A 25 mm shaft that tilts a large frame runs in a self-aligning bearing at a 6 mm steel plate. This part holds the bearing. Datum: the plate's outer face, outward positive.

- Bearing 25 x 52 x 18 mm, from −8 to +10 mm. This end must locate the shaft both ways.
- The plate has a 76.3 mm opening and four M5 threads on an 88 mm circle.
- Inboard the shaft is 30 mm thick; there is 60 mm of free length.
- Pins on the shaft sweep everything beyond 53 mm radius, from +3 mm outward. A disc turns from +18 mm.
- Load: 1.6 kN radial, 250 N axial.
- Slow quarter turns, indoors. The bearing must be replaceable from outside.
- 30 a year.

The bearing's middle lies only 4 mm from the plate's mid-plane, so the radial load hardly bends the plate. That puts the housing through the opening: a 76 mm body, with a 100 mm flange on the outer face that stays 3 mm inside the sweeping pins.

The 52 mm seat opens outward. A shoulder at −8 mm takes inward thrust, and a groove at +10 mm takes an internal circlip for outward thrust. Both bearing and clip come out from outside. The 64 mm boss leaves 4.5 mm of wall behind the groove and ends at 15 mm, 3 mm short of the disc.

On the 8 mm flange, M5 cap heads end at 13 mm. The 42 mm eye clears the shaft by 6 mm all round. All of it is round, so it is turned from aluminium bar; the body runs 26 mm inboard.

The model, in CadQuery:

```python
"""Drive housing."""

import cadquery as cq

CLEAR = {2: 2.4, 3: 3.4, 4: 4.5, 5: 5.5, 6: 6.6, 8: 9}  # clearance holes
EDGE = 0.5  # broken edges and lead-ins
HEAD_OUT = 1084
MAIN_BEARING = (25, 52, 18)
DRIVE_SEAT = 1076
CARRIER_D, CARRIER_IN, CARRIER_FLANGE, CARRIER_BOSS, CARRIER_PCD, CARRIER_EYE = 76, 26, (100, 8), (64, 15), 88, 42  # the drive-side housing
BORE_GROOVE = (55, 2.15)
SPACER_Z = DRIVE_SEAT + MAIN_BEARING[2] - HEAD_OUT


def turned(*profile):
    """Half section through (radius, z) points, revolved about Z."""
    return cq.Workplane("XZ").polyline(profile).close().revolve(360, (0, 0, 0), (0, 1, 0))


r, bore, (flange, face), (boss, top), floor = CARRIER_D / 2, MAIN_BEARING[1] / 2, CARRIER_FLANGE, CARRIER_BOSS, DRIVE_SEAT - HEAD_OUT
housing = turned((CARRIER_EYE / 2, -CARRIER_IN), (r - 1, -CARRIER_IN), (r, 1 - CARRIER_IN), (r, 0), (flange / 2, 0), (flange / 2, face), (boss / 2, face), (boss / 2, top),
                 (bore + EDGE, top), (bore, top - EDGE), (bore, floor), (CARRIER_EYE / 2, floor))
housing = housing.cut(cq.Workplane("XY", origin=(0, 0, SPACER_Z)).circle(BORE_GROOVE[0] / 2).extrude(BORE_GROOVE[1]))
housing = (
    housing.copyWorkplane(cq.Workplane("XY", origin=(0, 0, face)))
    .polarArray(CARRIER_PCD / 2, 0, 360, 4)
    .hole(CLEAR[5])
)

result = housing
```
